Fix a small slide to an endless GT2 timing belt, 6 mm wide with 2 mm pitch. The belt's smooth back runs along the slide's side face, and the clamp presses on the toothed side, inside the loop. With the slide's underside and the middle of its length as datum, the belt's edges lie 0.6 and 6.6 mm up, and the side face has two M3 threads at x ±16, 11.5 mm up. The slide is 48 mm long and 15.9 mm high. The loop's other run is 22 mm away. The belt pulls with 24 N, 30 N at peak, in both directions and thousands of times a day, and must not creep. Sixty a year are wanted.

The belt should be held by its teeth, with friction only as a help. A block of 42 × 15.9 × 6.35 mm, milled from 6061-T6 and anodised, has room for 19 grooves at 2 mm pitch. At 30 N each tooth carries 1.6 N.

The grooves are 0.8 mm deep and lie in a rebate of 0.5 mm. The belt's back is 0.63 mm thick, so it is squeezed by 0.13 mm when the upper part of the block meets the slide. The screws then pull metal against metal, and the squeeze does not depend on how hard they are tightened.

The block also covers a tooth at each end, at x ±20, that has no groove: back and tooth are 1.38 mm thick there, 0.88 mm more than the rebate takes, and would hold the block off the slide. From x ±19.4 out to both ends the rebate is therefore 1.5 mm deep, which leaves them 0.12 mm of room. A groove there would leave a wall of only 0.4 mm at the block's end.

The rebate is 7 mm high and open at the bottom, so the block can be slipped over the belt. Both screw holes, 3.4 mm, sit above the belt's edge, and the belt stays whole. At 6.35 mm thick, the block with its screw heads keeps well away from the other run.

CAD program (CadQuery, mm):

```python
"""Pusher belt clamp."""

import cadquery as cq


def pair(half, middle=0):
    return (middle - half, middle + half)


T6 = 6.35
T10 = 9.53
T16 = 15.88
FREE = {3: 3.4, 4: 4.5, 5: 5.5, 6: 6.6, 8: 9, 10: 11}
BUSH_H = 26
TRACK_Z = 712
TABLE_Z = TRACK_Z + BUSH_H
TABLE_TOP = TABLE_Z + T10
JAW_T = T6
PILLAR_H = 38
PUSH_BEAM_Z = TABLE_TOP + PILLAR_H
PUSH_BEAM_TOP = PUSH_BEAM_Z + T6
PUSH_BELT_Z = 808.5
PUSH_BLOCK_Z = PUSH_BEAM_TOP + 13  # MGN12C
PUSH_JAW_SCREWS = [(x, 11.5) for x in pair(16)]
PUSH_GRIP, PUSH_GROOVE, PUSH_GROOVES = 0.5, (1.191, 0.8), range(-18, 19, 2)  # GT2
PUSH_RELIEF = (3.2, 1.5)  # width and depth; half of the width lies beyond the block's end
PUSH_REBATE = PUSH_BELT_Z - PUSH_BLOCK_Z + 3.4


def slots(xs, length, width, depth):
    return (
        cq.Workplane("XZ")
        .pushPoints([(x, 0) for x in xs])
        .slot2D(length, width, 90)
        .extrude(depth)
    )


clamp = (
    cq.Workplane("XZ")
    .center(0, T16 / 2)
    .rect(42, T16)
    .extrude(JAW_T)
    .edges("|Y")
    .fillet(2)
)
clamp = clamp.cut(cq.Workplane("XZ").rect(42, 2 * PUSH_REBATE).extrude(PUSH_GRIP))

width, depth = PUSH_GROOVE
clamp = clamp.cut(slots(PUSH_GROOVES, 2 * PUSH_REBATE + width, width, PUSH_GRIP + depth))

width, depth = PUSH_RELIEF  # clears the tooth at each end that has no groove
clamp = clamp.cut(slots(pair(21), 2 * PUSH_REBATE + width, width, depth))

clamp = clamp.cut(
    cq.Workplane("XZ").pushPoints(PUSH_JAW_SCREWS).circle(FREE[3] / 2).extrude(JAW_T)
)

result = clamp
```
